- Free-running front wheel that returns a robot's rubber track band.
- Axle: a smooth stainless sleeve, 6 mm across and 14 mm long, clamped between two 9 mm steel washers. It doesn't turn.
- Datum: the inner washer's face, on the sleeve's axis; the outer washer's face is at 14 mm.
- The band is a 5.7 mm round cord, centred at 7.8 mm. It must measure 54 mm over the band.
- Speed up to about 120 rpm.
- Load: 12 N from the band's tension, and 25 N more when a child presses on the robot.
- The wheel must stay free however tight the axle's nut is drawn.
- No lubrication or seals; dry rooms with some dust.
- Yearly need: 200.

To stay free under any nut torque, the hub is 13.6 mm long on the 14 mm sleeve, which leaves 0.4 mm of end play. The rim is 12 mm wide and centred on the band, so a 1.6 mm boss on the inner side makes up the hub's length.

PETG runs directly on the smooth steel. The bore is drilled to 6.2 mm for a true surface. Even with 37 N on it, the pressure is 37 / (6 x 13) = 0.5 MPa, so a ball bearing isn't worth its cost here.

A round groove 5.9 mm wide holds the cord, which stands 1.25 mm proud of the rim.

The wheel is printed with its outer face on the bed. Four pockets open toward the inner face and leave a 3 mm web, 2 mm ribs and a 14 mm hub. The groove needs support while printing.

The part in FreeCAD (millimetres):

```python
"""Idler wheel.

z runs outward along the axle and is 0 at the rim's inner face, 1.8 mm out from the inner washer's face when the end play is shared equally.
"""

import FreeCAD as App
import Part
from FreeCAD import Vector

SLEEVE_D = 6
SLEEVE_LENGTH = 14
EDGE = 0.3
CORD = 5.7  # O-ring 100 x 5.7, stretched 4 %
IDLER_OVER_BAND = 54
BAND_PROUD, GROOVE_W = 1.25, 5.9
WHEEL_W, WHEEL_EDGE = 12, 0.6
IDLER_BORE, END_PLAY = SLEEVE_D + 0.2, 0.4
WEB_T = 3
RIM_T = 5
WHEEL_RIB = 2
HUB_D = 14
HUB_BOSS_D, HUB_BOSS = 10, SLEEVE_LENGTH - END_PLAY - WHEEL_W  # the idler's hub is longer than its rim


def wheel_section(over_band, hub):
    """Half the section of a grooved wheel: x is the radius, z runs from the inner face outward. hub: the corners from the outer face through the bore to the inner face."""
    rim = over_band / 2 - BAND_PROUD
    groove_r = GROOVE_W / 2
    groove_x = over_band / 2 - CORD + groove_r
    low, high = WHEEL_W / 2 - groove_r, WHEEL_W / 2 + groove_r
    points = [
        (groove_x, high),
        (rim, high),
        (rim, WHEEL_W - WHEEL_EDGE),
        (rim - WHEEL_EDGE, WHEEL_W),
        *hub,
        (rim - WHEEL_EDGE, 0),
        (rim, WHEEL_EDGE),
        (rim, low),
        (groove_x, low),
    ]
    outline = Part.makePolygon([Vector(x, 0, z) for x, z in points])
    groove = Part.Arc(
        Vector(groove_x, 0, low),
        Vector(groove_x - groove_r, 0, WHEEL_W / 2),
        Vector(groove_x, 0, high),
    )
    return Part.Face(Part.Wire(outline.Edges + [groove.toShape()]))


def wheel_hollow(over_band, bar, depth):
    """The four pockets between a wheel's hub, ribs and rim; bar is the width of the rib along x."""
    ring = Part.makeCylinder(over_band / 2 - CORD - RIM_T, depth)
    ring = ring.cut(Part.makeCylinder(HUB_D / 2, depth))
    ring = ring.cut(Part.makeBox(over_band, bar, depth, Vector(-over_band / 2, -bar / 2, 0)))
    ring = ring.cut(Part.makeBox(WHEEL_RIB, over_band, depth, Vector(-WHEEL_RIB / 2, -over_band / 2, 0)))
    pockets = []
    for pocket in ring.Solids:
        corners = [e for e in pocket.Edges if e.BoundBox.ZLength > depth / 2]
        pockets.append(pocket.makeFillet(WHEEL_RIB / 2, corners))
    return pockets


bore, boss = IDLER_BORE / 2, HUB_BOSS_D / 2
hub = [(bore + EDGE, WHEEL_W), (bore, WHEEL_W - EDGE), (bore, EDGE - HUB_BOSS), (bore + EDGE, -HUB_BOSS), (boss, -HUB_BOSS), (boss, 0)]
wheel = wheel_section(IDLER_OVER_BAND, hub).revolve(Vector(0, 0, 0), Vector(0, 0, 1), 360)
for pocket in wheel_hollow(IDLER_OVER_BAND, WHEEL_RIB, WHEEL_W - WEB_T):
    wheel = wheel.cut(pocket)

result = wheel.removeSplitter()
Part.show(result)
```
